- Leads cables and hoses upright from a dryer's floor to its middle rail, at two places in the machine.
- It is fixed to the inner faces of two rails, which lie in one plane. The lower rail's top is 270 mm above the ground and the middle rail's underside 1,203 mm. Each rail is 152 mm high.
- Lines: a power cable of 8 mm, a signal bundle of up to 15.5 mm, or two hoses side by side, 16 mm. Power and signals must lie apart.
- Every line is tied down at least every 320 mm.
- At one place only 96 mm of width is free, between a post and an air cylinder.
- At the other, a sampling cell of about 0.8 kg hangs from the tray's side, about 935 mm up.
- Make 50 a year.

Three kinds of line need lanes of their own and regular tie points over an open span of 933 mm. A shallow U of 2 mm DC01 sheet gives both from one laser-cut blank with two folds.

- **Length, 1,020 mm:** it bridges the span and laps 40 mm onto the lower rail and 47 mm onto the middle one, where it is welded.
- **Width, 76 mm:** it fits the 96 mm space with room on both sides.
- **Lanes:** each row has four slots at 19 mm pitch, which makes three lanes. The 15.5 mm bundle and the 16 mm pair of hoses each fit one, and power can take an outer lane with signals in the other.
- **Ties:** a tie passes through the two slots beside its lane. The four rows are 190 to 310 mm apart.
- **Walls, 30 mm high:** they stand above the thickest bundle, stiffen the sheet along its free span, and give the cell's bracket a face to be welded to.

CAD program (CadQuery, mm):

```python
"""Drop tray. Its back lies on z = 0, and y points up from its foot, which stands DROP_Z above the ground; DROP_TIES are heights above the ground too."""

import cadquery as cq

TRAY_W = 76
TRAY_H = 30
TRAY_T = 2
DROP_Z = 230
DROP_L = 1020
LANE, TIE_SLOT = 19, (4, 10)  # a tray has three lanes, and each tie passes two slots beside its lane
DROP_TIES = (1120, 930, 620, 310)


def tie_slots(points, count=2):
    """Slots side by side at each point, for ties round lines along y."""
    places = [(x + LANE * (i - (count - 1) / 2), y) for x, y in points for i in range(count)]
    slot_w, slot_l = TIE_SLOT
    return cq.Workplane("XY").pushPoints(places).slot2D(slot_l, slot_w, 90).extrude(TRAY_T)


def folded(width, height, length, t):
    """A sheet folded square into a trough along y, inside radius t."""
    inside = (
        cq.Workplane("XY", origin=(0, 0, t))
        .box(width - 2 * t, length, height - t, centered=(True, False, False))
        .edges("|Y and <Z")
        .fillet(t)
    )
    return (
        cq.Workplane("XY")
        .box(width, length, height, centered=(True, False, False))
        .edges("|Y and <Z")
        .fillet(2 * t)
        .cut(inside)
    )


length = DROP_L
width = TRAY_W
ties = [z - DROP_Z for z in DROP_TIES]

trough = folded(width, TRAY_H, length, TRAY_T).cut(tie_slots([(0, y) for y in ties], 4))

result = trough
```
